- Fixed half of locking pliers for 4.5 to 6.35 mm surgical rods: lower nose, linkage housing and palm grip.
- Datum: jaw pivot; x rearward, y toward the moving handle, z from mid-plane.
- Jaw: 7 mm thick, its eye reaching 4.8 mm below the pivot, on a 6 mm sleeve. The sleeve's 7 mm countersunk head ends at z = 6, its foot at −5; a 5 mm rivet head follows.
- A 5.5 mm rod lies at (−52.6, 0).
- Link: 7 mm thick; heel of radius 3.5 slides along y = −1.6, x 61 to 77. Its 3.7 mm trunnions, 9 over both, enter from above; after assembly they stay behind x = 50.3.
- Screw: M6 × 1 at y = −1.6, stem 4.5; collar stops at x = 143.
- Spring: 5.5 mm across, on a 3.5 mm pin at (42.7, −3).
- Loads: rod 2.6 kN, pivot 6.8, heel 2.3 downward, screw 4.7 rearward.
- Foremost 25 mm: 8 mm wide at most.
- Steam, alkaline wash; 400 yearly.

The pivot's sleeve sets the thickness at 12 mm. A 7.15 mm channel for jaw and link leaves 2.4 mm cheeks. I mill the body from flat bar, as dies do not pay at 400 a year, in 420 stainless hardened to 48 HRC for the nose and the heel's track.

The nose is thinned to 7 mm for its first 32 mm and then sweeps out to full thickness. Its seat is a toothed vee, because a round one would fit a single rod.

The channel's floor lies at y = −5.1, right under the heel, so it takes the 2.3 kN. Blind grooves, 4 mm wide and 9.3 over both, hold the trunnions down and leave 1.35 mm of cheek. They open upward only from x = 45.5 to 51.5; at 50.3 the trunnions are already caught under the rear lip.

A bridge with a 5 mm bore steadies the screw's stem, and the rear end gives 10 mm of thread. A round ear of radius 8.5 surrounds the pivot. The closed back has three finger hollows.

CAD program (FreeCAD, mm):

```python
"""Body."""

import math
import FreeCAD as App
import Part
from FreeCAD import Vector

THICK, BLADE = 12, 7  # body and handle; noses, jaw, link and lever
CHANNEL, FLOOR_R = BLADE + 0.15, 0.5  # its corners are round where nothing bears on the floor
SCALLOP_PITCH, SCALLOP_R, CREST_R = 21, 19, 6
NOSE_EDGE_R = 1  # on the jaw and on the body's nose
PIVOT_D = 6
SMALL_D = 3.5
TAIL_STEP = 1
SINK = 0.5
SHOULDER = {PIVOT_D: 5, SMALL_D: CHANNEL / 2}
SEAT_X = -52.6
TIP_X = -55
PAD_Y = 0.9
TEETH, FLUTE_D = [(-2.2, 2), (-0.9, 2.6), (0.9, 2.6), (2.2, 2), (3, PAD_Y)], 2  # crests, from the rod's axis
GROOVE_D, GROOVE_W, GROOVE_Y, GROOVE_PITCH = 6, 0.8, 0.1, 2.6  # two cross grooves part the teeth into three rows
TIP = [(-44, 1.5, 4), (-48, PAD_Y, 3), (TIP_X, PAD_Y, 0), (TIP_X, 4.1, 0)]
BODY_END, BODY_EDGE_R, EAR_R, EAR_BLEND = 143, 1.5, 8.5, 10
BODY_FRONT = [(0, 0, 0), (-24, -1.7, 100), *[(x, -y, r) for x, y, r in TIP], (-43, -8.7, 25), (-20, -11.3, 100), (74, -9.6, CREST_R)]
BODY_GRIP = (86, -4.6, -9)  # x of the first hollow; y of the corners at hollows and at crests
BODY_REAR = [(138, -8.4, CREST_R), (BODY_END, -8.3, 2), (BODY_END, 3.2, 2), (0, 5.5, 0)]
RAMP_X, RAMP_RUN = -11, 12  # the sides sweep down to the nose
SCREW_Y = -1.6
HEEL_R = 3.5  # the link's heel slides on the channel's floor
CHANNEL_FRONT, CHANNEL_REAR = -7.2, 133
BRIDGE, BORE_TO = (84, 86), 79  # the tap drill runs on through a bridge, which steadies the screw's stem
BODY_CHANNEL = [(CHANNEL_FRONT, BRIDGE[0], SCREW_Y - HEEL_R, 0), (-17, 0, 0, FLOOR_R), (9, 59, -8.4, FLOOR_R),
                (BRIDGE[1], CHANNEL_REAR, -4.9, FLOOR_R)]  # steps (from, to, floor, corner radius)
GUIDE, GUIDE_W, GUIDE_SPAN, GUIDE_R = (45.5, 82), 4, 9.3, 3  # a blind groove in each wall keeps the link's heel down
ENTRY_L, ENTRY_R = 6, 1.5  # the grooves open upward at their front end, which the heel can't reach once the handle is pinned
BODY_ANCHOR = (42.7, -3)  # the spring's rear pin
THREAD_D, PITCH, TAP_DEPTH = 6, 1, 19  # M6, through into the channel
CRANK = 29


def rounded(corners):
    """A closed outline through corners (x, y, radius), the first of them sharp."""
    points = [Vector(x, y, -THICK / 2) for x, y, r in corners]
    radii = [r for x, y, r in corners]
    edges, last = [], points[0]
    for before, corner, after, r in zip(points, points[1:], points[2:] + points[:1], radii[1:]):
        if not r:
            edges.append(Part.LineSegment(last, corner).toShape())
            last = corner
            continue
        back = (before - corner).normalize()
        ahead = (after - corner).normalize()
        half = back.getAngle(ahead) / 2
        start = corner + back * (r / math.tan(half))
        middle = corner + (back + ahead).normalize() * (r / math.sin(half) - r)
        end = corner + ahead * (r / math.tan(half))
        edges.append(Part.LineSegment(last, start).toShape())
        edges.append(Part.Arc(start, middle, end).toShape())
        last = end
    edges.append(Part.LineSegment(last, points[0]).toShape())
    return Part.Wire(edges)


def scallops(x, hollow, crest):
    """Corners of three finger hollows and of the two crests between them."""
    return [(x + i * SCALLOP_PITCH / 2, *((crest, CREST_R) if i % 2 else (hollow, SCALLOP_R))) for i in range(5)]


def seat():
    """What the rod seat takes out of the jaw; mirrored, out of the body."""
    teeth = [Vector(SEAT_X + x, y, -BLADE) for x, y in TEETH]
    r = FLUTE_D / 2
    edges = []
    for start, end in zip(teeth, teeth[1:]):
        chord = end - start
        rise = r - math.sqrt(r**2 - (chord.Length / 2) ** 2)
        middle = (start + end) * 0.5 + Vector(-chord.y, chord.x, 0).normalize() * rise
        edges.append(Part.Arc(start, middle, end).toShape())
    rest = Part.makePolygon([
        teeth[-1],
        Vector(SEAT_X, 0, -BLADE),
        Vector(TIP_X - 1, 0, -BLADE),
        Vector(TIP_X - 1, teeth[0].y, -BLADE),
        teeth[0],
    ])
    cut = Part.Face(Part.Wire(edges + rest.Edges)).extrude(Vector(0, 0, 2 * BLADE))
    grooves = [
        Part.makeCylinder(GROOVE_D / 2, GROOVE_W, Vector(SEAT_X, GROOVE_Y, side * GROOVE_PITCH / 2 - GROOVE_W / 2))
        for side in (1, -1)
    ]
    return cut.multiFuse(grooves)


def channel(steps):
    """Round-ended steps, milled from the +y side."""
    r = CHANNEL / 2
    cuts = []
    for start, end, floor, corner in steps:
        a, b = Vector(start + r, floor, -r), Vector(end - r, floor, -r)
        c, d = Vector(end - r, floor, r), Vector(start + r, floor, r)
        outline = Part.Wire([
            Part.LineSegment(a, b).toShape(),
            Part.Arc(b, Vector(end, floor, 0), c).toShape(),
            Part.LineSegment(c, d).toShape(),
            Part.Arc(d, Vector(start, floor, 0), a).toShape(),
        ])
        step = Part.Face(outline).extrude(Vector(0, CRANK, 0))
        if corner:
            step = step.makeFillet(corner, [e for e in step.Edges if abs(e.CenterOfMass.y - floor) < 0.01])
        cuts.append(step)
    return cuts[0].multiFuse(cuts[1:]).removeSplitter()


def guide():
    """The grooves for the heel's trunnions, and their entry."""
    start, end = GUIDE
    bottom = SCREW_Y - GUIDE_W / 2

    def pocket(length, height, r):
        box = Part.makeBox(length, height, GUIDE_SPAN, Vector(start, bottom, -GUIDE_SPAN / 2))
        upright = [e for e in box.Edges if abs(e.tangentAt(e.FirstParameter).y) > 0.9]
        return box.makeFillet(r, upright)

    grooves = pocket(end - start, GUIDE_W, GUIDE_R)
    entry = pocket(ENTRY_L, THICK, ENTRY_R)
    return grooves.fuse(entry).removeSplitter()


def make_pin(d):
    """A pin as riveted, head upward, with no play: its hole."""
    r, tail, end = d / 2, (d - TAIL_STEP) / 2, THICK / 2
    shoulder = [(tail, -SHOULDER[d]), (r, -SHOULDER[d])]
    profile = [(0, -end), (tail + SINK, -end), (tail, SINK - end), *shoulder, (r, end - SINK), (r + SINK, end), (0, end), (0, -end)]
    outline = Part.makePolygon([Vector(x, 0, z) for x, z in profile])
    return Part.Face(outline).revolve(Vector(0, 0, 0), Vector(0, 0, 1), 360)


def body_outline():
    """The body's outline at full thickness, with the ear blended in."""
    ear = Part.makeCylinder(EAR_R, THICK, Vector(0, 0, -THICK / 2))
    outline = Part.Face(rounded(BODY_FRONT + scallops(*BODY_GRIP) + BODY_REAR)).extrude(Vector(0, 0, THICK))
    outline = outline.fuse(ear).removeSplitter()
    corners = [
        e for e in outline.Edges
        if abs(e.CenterOfMass.z) < 0.01 and abs(math.hypot(e.CenterOfMass.x, e.CenterOfMass.y) - EAR_R) < 0.01
    ]
    return outline.makeFillet(EAR_BLEND, corners)


def body_blank():
    """The body's outline, thinned to the nose, whose edges are rounded up the sweep."""
    y = -2 * THICK
    foot, brow, front = Vector(RAMP_X - RAMP_RUN, y, BLADE / 2), Vector(RAMP_X, y, THICK / 2), TIP_X - 1
    # the sweep is an arc, tangent to the nose at its foot
    half = math.atan2(brow.z - foot.z, RAMP_RUN)
    r = RAMP_RUN / math.sin(2 * half)
    middle = foot + Vector(r * math.sin(half), 0, r * (1 - math.cos(half)))
    lines = Part.makePolygon([
        brow,
        Vector(RAMP_X, y, THICK),
        Vector(front, y, THICK),
        Vector(front, y, BLADE / 2),
        foot,
    ])
    sweep = Part.Arc(foot, middle, brow).toShape()
    side = Part.Face(Part.Wire(lines.Edges + [sweep])).extrude(Vector(0, 4 * THICK, 0))
    blank = body_outline().cut(side).cut(side.mirror(Vector(0, 0, 0), Vector(0, 0, 1)))

    def on_nose(e):
        """Along the rim of the nose and the sweep, not upright or across."""
        center = e.CenterOfMass
        if center.x > RAMP_X or abs(center.z) < 1:
            return False
        return abs(e.tangentAt(e.FirstParameter).x) > 0.1 or center.x < SEAT_X

    return blank.makeFillet(NOSE_EDGE_R, [e for e in blank.Edges if on_nose(e)])


screw_end = Vector(BODY_END, SCREW_Y, 0)
thread = Part.makeCylinder(THREAD_D / 2, TAP_DEPTH, screw_end, Vector(-1, 0, 0))
bore = Part.makeCylinder((THREAD_D - PITCH) / 2, BODY_END - BORE_TO, screw_end, Vector(-1, 0, 0))

body = body_outline()
body = body.makeFillet(BODY_EDGE_R, [e for e in body.Edges if abs(e.CenterOfMass.z) > 1])
body = body.common(body_blank())
for tool in (
    seat().mirror(Vector(0, 0, 0), Vector(0, 1, 0)),
    channel(BODY_CHANNEL),
    guide(),
    make_pin(PIVOT_D),
    make_pin(SMALL_D).translated(Vector(*BODY_ANCHOR, 0)),
    thread,
    bore,
):
    body = body.cut(tool)

result = body.removeSplitter()
Part.show(result)
```
